Two upright 16 mm rods, 102 mm apart, form the column of a small printing machine, and this part ties their tops together. It also carries the height screw, 31 mm behind the front rod on the line between them. That screw turns in a flanged bronze bush of 14.04 mm outside diameter, with a 22 mm flange on top, under an 84 mm handwheel. Each rod's end has an M6 thread. A sliding head comes up to within 7 mm of the rods' ends. The screw pulls down with 60 N in normal use and 315 N if the head jams while its cylinder lifts. The machine works indoors; 60 are made yearly.

Rod spacing and the screw's position have to agree, or the height setting binds. So the two rod seats and the bush's bore are made in one set-up, in a bar milled from 6061.

Each rod enters a 16.05 mm seat 5 mm deep from below, which leaves 2 mm above the raised head. An M6 screw from above draws the rod against the seat's floor. Its head is sunk 6.4 mm, so the handwheel passes over it. With a 15 mm thickness, 3.6 mm remains between head and rod.

The bush is pressed into a 14 mm through bore, and its flange rests on the top face, so the screw's pull presses it home.

For a jammed head the bending moment is 315 × 31 × 71 / 102 = 6,800 N mm. The 28 mm width less the bore leaves 14 × 15² / 6 = 525 mm³, so the stress is 13 MPa. The bar ends 13 mm beyond each rod's axis.

The part in CadQuery (millimetres):

```python
"""Top bar."""

import cadquery as cq

CLEARANCE = {3: 3.4, 4: 4.5, 5: 5.5, 6: 6.6, 8: 9}
HEAD_ROOM = {3: 6.2, 4: 7.5, 5: 9.5, 6: 11, 8: 14}
LEAD_IN = 0.5
ROD_D = 16
ROD_SPAN = 102
ROD_SEAT = 5
SCREW_Y = 31
TOP_BAR_W = 28
TOP_BAR_T = 15
TOP_BAR_END = 13
TOP_BUSH_D = 14

ROD_AXES = [(0, 0), (0, ROD_SPAN)]

bar = (
    cq.Workplane("XY", origin=(0, ROD_SPAN / 2, 0))
    .box(TOP_BAR_W, ROD_SPAN + 2 * TOP_BAR_END, TOP_BAR_T, centered=(True, True, False))
    .edges("|Z")
    .chamfer(1)
)

# Rod seats in the underside, with their lead-ins
rod_seats = cq.Workplane("XY").pushPoints(ROD_AXES).circle((ROD_D + 0.05) / 2).extrude(ROD_SEAT)
bar = bar.cut(rod_seats).faces("<Z").edges("%CIRCLE").chamfer(LEAD_IN)

# Counterbored M6 screws into the rods, and the bush's bore
bar = (
    bar.faces(">Z")
    .workplane(origin=(0, 0, TOP_BAR_T))
    .pushPoints(ROD_AXES)
    .cboreHole(CLEARANCE[6], HEAD_ROOM[6], 6 + 0.4)
    .faces(">Z")
    .workplane(origin=(0, SCREW_Y, TOP_BAR_T))
    .hole(TOP_BUSH_D)
    .faces(">Z")
    .edges("%CIRCLE")
    .edges(cq.selectors.RadiusNthSelector(-1))
    .chamfer(LEAD_IN)
)

result = bar
```
